At the tip end of a chain of rigid links in a soft finger's flank, this link anchors the line that holds the chain together. The link behind it ends in a round nose of 2.75 mm radius, 5.5 mm wide, on which this one turns through 22.5°; take that nose's axis as the datum. Two strands of 0.5 mm nylon line arrive 2.75 mm above and below the axis, in the link's middle plane, each pulling rearward with 10 N, and about 21 N in an overload. They must be clamped from the outer side, once drawn tight, and then tied off. A 1 mm cord under tension passes 15 mm above the axis and needs carrying. The silicone pocket is 6 mm deep, ends 12.3 mm ahead of the axis, and reaches from 6 mm below it to 17 mm above. Towards the joint it narrows: from 3.8 mm ahead of the axis its floor rises to a hump 3.1 mm below the axis, and a rib hangs from its roof to 4.2 mm above the axis, with its front face 3.5 mm ahead of the axis at the top and 1.9 mm at the foot. Twenty are made a year, for dry use at room temperature.

The knot should take the pull and the clamps should only stop the loop from running. So the front ends in a round bump of 2.2 mm radius with a groove as deep as the line. The loop lies round it and presses it back into the link, which loads the plastic in compression.

Two M2 set screws pinch the strands from the outer face. They turn in brass inserts, because so fine a thread would strip in PLA. Their holes are 3.4 mm deep and end just beyond the line's 1.2 mm holes.

At the rear, a socket of 2.9 mm radius gives the nose 0.15 mm of play, and its lips stop 1.4 mm short of the axis to leave room for the bend. A tall upper arm keeps the link upright in its pocket and carries the cord on a saddle crowned to 15 mm radius. At these loads PLA is ample. It is printed on its inner flank, so the socket's round face stands upright and the insert holes open upward.

The part in OpenSCAD (millimetres):

```openscad
// Far distal link. The nose's axis lies at x = 7, z = 0; x runs rearward and z up, and the outer face looks toward +y.

$fn = 96;

PITCH = 14;
HINGE_Z = 12;  // height of the joint's axis; this and TENDON_Z count from the underside of the finger's base
POCKET_NECK = 6.2;
TENDON_D = 1;
TENDON_HOLE = 2;
TENDON_Z = 27;
LINE_HOLE = 1.2;
CORE = 5.5;  // the chain's square section and the diameter of its joints
SOCKET_PLAY = 0.15;
SOCKET_LIP = 1.4;  // the lip ends this far before the hinge
LOBE_UP = 16.8;
LOBE_DOWN = 5.8;
LOBE_W = 5.8;
LOBE_R = 2.4;
LOBE_WAIST = 12;
LOBE_FOOT = 5;
LOBE_FOOT_W = 9;
LOW_LOBE_W = 4;
SADDLE_R = 15;  // the tendon rides on the upper lobe's crowned saddle
LOW_SADDLE_DEPTH = 1.5;
BUMP_R = 2.2;  // front of the distal link, grooved for the line
BUMP_ROOT_R = 1.7;
INSERT_D = 3;
INSERT_L = 2;
SET_FLOOR = 3.4;
PLAY = 0.2;
M2_CLEAR = 2.4;

eps = 0.01;

// Corners as [x, z] or, when rounded, [x, z, radius]
SOCKET_END = [
    [LOW_LOBE_W / 2, -LOBE_DOWN, LOBE_R],
    [PITCH / 2 - SOCKET_LIP, -POCKET_NECK / 2 + PLAY],
    [PITCH / 2 - SOCKET_LIP, POCKET_NECK / 2 - PLAY],
    [LOBE_FOOT_W / 2, LOBE_FOOT, LOBE_R],
    [LOBE_W / 2, LOBE_WAIST, 4 * LOBE_R],
    [LOBE_W / 2, LOBE_UP, LOBE_R]
];
FRONT_END = [
    [-LOBE_W / 2, LOBE_UP, LOBE_R],
    [-LOBE_W / 2, -LOBE_DOWN, LOBE_R]
];

function heading(a, b) = atan2(b[1] - a[1], b[0] - a[0]);
function wrap(a) = a > 180 ? a - 360 : a < -180 ? a + 360 : a;

// Arc that rounds corner p, entered at angle h and left after a turn
function arc(p, h, turn, steps = 24) =
    let (r = p[2],
         s = sign(turn),
         t = r * tan(abs(turn) / 2),
         c = [p[0] - t * cos(h) - s * r * sin(h),
              p[1] - t * sin(h) + s * r * cos(h)])
    [for (i = [0:steps])
        let (a = h + turn * i / steps)
        c + s * r * [sin(a), -cos(a)]];

// A closed outline in the x-z plane.
module side_view(corners) {
    n = len(corners);
    polygon([
        for (i = [0:n - 1])
            let (p = corners[i],
                 h = heading(corners[(i + n - 1) % n], p),
                 turn = wrap(heading(p, corners[(i + 1) % n]) - h))
            each len(p) == 3 ? arc(p, h, turn) : [p]
    ]);
}

// Extrudes an x-z profile to a width centred on y = 0
module across(width) {
    rotate([90, 0, 0])
        linear_extrude(width, center = true)
            children();
}

// The line's ends are knotted together round the grooved bump, which takes their pull.
module bump() {
    translate([-LOBE_W / 2, 0, 0])
        difference() {
            across(CORE) circle(BUMP_R);
            across(LINE_HOLE)
                difference() {
                    circle(CORE / 2);
                    circle(BUMP_ROOT_R);
                }
        }
}

module socket() {
    translate([PITCH / 2 + SOCKET_PLAY, 0, 0])
        across(CORE + 2 * eps)
            circle(CORE / 2 + SOCKET_PLAY);
}

// Two line holes tangent to the joint, and the lower lobe's saddle
module line_holes() {
    rotate([90, 0, 90])
        linear_extrude(2 * PITCH, center = true) {
            for (z = [-1, 1] * CORE / 2)
                translate([0, z]) circle(LINE_HOLE / 2);
            hull()
                for (s = [-1, 1])
                    translate([0, -LOBE_DOWN + s * (LOW_SADDLE_DEPTH - TENDON_HOLE / 2)])
                        circle(TENDON_HOLE / 2);
        }
}

module upper_saddle() {
    across(TENDON_HOLE)
        difference() {
            translate([-PITCH / 2, LOBE_WAIST])
                square([PITCH, LOBE_UP]);
            translate([0, TENDON_Z - TENDON_D / 2 - HINGE_Z - SADDLE_R])
                circle(SADDLE_R, $fn = 360);
        }
}

// Two set screws stop the loop from running.
module set_screw_holes() {
    for (z = [-1, 1] * CORE / 2)
        translate([0, CORE / 2 + eps, z])
            rotate([90, 0, 0]) {
                cylinder(h = SET_FLOOR + eps, d = M2_CLEAR);
                cylinder(h = INSERT_L + eps, d = INSERT_D);
            }
}

difference() {
    union() {
        across(CORE) side_view(concat(SOCKET_END, FRONT_END));
        bump();
    }
    socket();
    line_holes();
    upper_saddle();
    set_screw_holes();
}
```
